- One half of a clamp that joins two 20 mm tubes at right angles in a drone's landing gear.
- Datum: the crossing of the tubes' axes. The through tube lies along x; the branch tube leaves along +y and butts against it. The halves part at z = 0.
- The other half takes 4.2 × 13 mm screws for plastics at x = ±17.2, y = 17.2. Their heads rest 4 mm beyond the parting plane, and the threads must hold in this half.
- At some joints a foam foot begins 30 mm along the through tube, and the ground is 18 mm from its axis on the side away from the branch.
- Load in a 3 g landing: 300 N pushes the branch on the through tube; about 160 N pulls the halves apart.
- Wet, dusty, up to 40 °C.
- 2,400 a year.

The halves have to grip two tubes and hold screw threads, at 2,400 a year. Glass-filled nylon from a two-plate mould suits this: it is stiff, takes thread-forming screws and needs no machining.

The half troughs are 20 mm wide inside a 3 mm wall. The part stops 0.3 mm short of the parting plane. With an equal gap on the other half, 0.6 mm remains for the screws to close on the tubes. The run is 50 mm long, which leaves 5 mm to the foot, and the branch side reaches 35 mm from the crossing. On the ground side it stands 13 mm from the axis.

Each screw goes into a boss that ends 10 mm from the parting plane, with a pilot of about 3.3 mm, which it enters by 8.7 mm, point included. The 160 N is 80 N per screw, or twice that if the branch pries at the clamp's outer edge. The 300 N passes from tube to tube, not through the nylon. The end faces have 1.5° of draft, and bosses and pilots taper too, so the part leaves the mould without side actions.

The part in CadQuery (millimetres):

```python
"""Large tee seat."""

import cadquery as cq

LEG_D = 20
TEE_WALL, TEE_RUN, TEE_STUB, TEE_GAP = 3, 50, 35, 0.6
TEE_BOSS_D, TEE_SEAT, TEE_SCREW_OFF, TEE_PILOT, TEE_GRIP = 12, 4, 7.2, 3.3, 10


def tee_screws(stub):
    return [(s * (stub / 2 + TEE_SCREW_OFF), LEG_D / 2 + TEE_SCREW_OFF) for s in (-1, 1)]


def screw_cones(stub, r1, r2, height):
    """A cone standing on the XY plane at each screw."""
    cone = cq.Solid.makeCone(r1, r2, height)
    return cq.Workplane("XY").pushPoints(tee_screws(stub)).eachpoint(lambda loc: cone.moved(loc))


stub = LEG_D

r = LEG_D / 2 + TEE_WALL
run_end = cq.Workplane("YZ", origin=(-TEE_RUN / 2, 0, 0))

half = (
    run_end.circle(r).extrude(TEE_RUN)
    .union(cq.Workplane("XZ").circle(stub / 2 + TEE_WALL - 0.1).extrude(-TEE_STUB))
    .union(screw_cones(stub, TEE_BOSS_D / 2, TEE_BOSS_D / 2 - 0.2, TEE_SEAT))
    .union(screw_cones(stub, 4.8, 4.5, TEE_GRIP))
)

envelope = (
    cq.Workplane("XY")
    .workplane(offset=TEE_GAP / 2)
    .polyline([
        (-TEE_RUN / 2, -r - 2),
        (TEE_RUN / 2, -r - 2),
        (TEE_RUN / 2, TEE_STUB),
        (-TEE_RUN / 2, TEE_STUB),
    ])
    .close()
    .extrude(r + 1, taper=1.5)
)

result = (
    half.intersect(envelope)
    .cut(run_end.circle(LEG_D / 2).extrude(TEE_RUN))
    .cut(cq.Workplane("XZ").circle(stub / 2 - 0.01).extrude(-TEE_STUB))
    .cut(screw_cones(stub, TEE_PILOT / 2 + 0.06, TEE_PILOT / 2 - 0.06, TEE_GRIP))
)
```
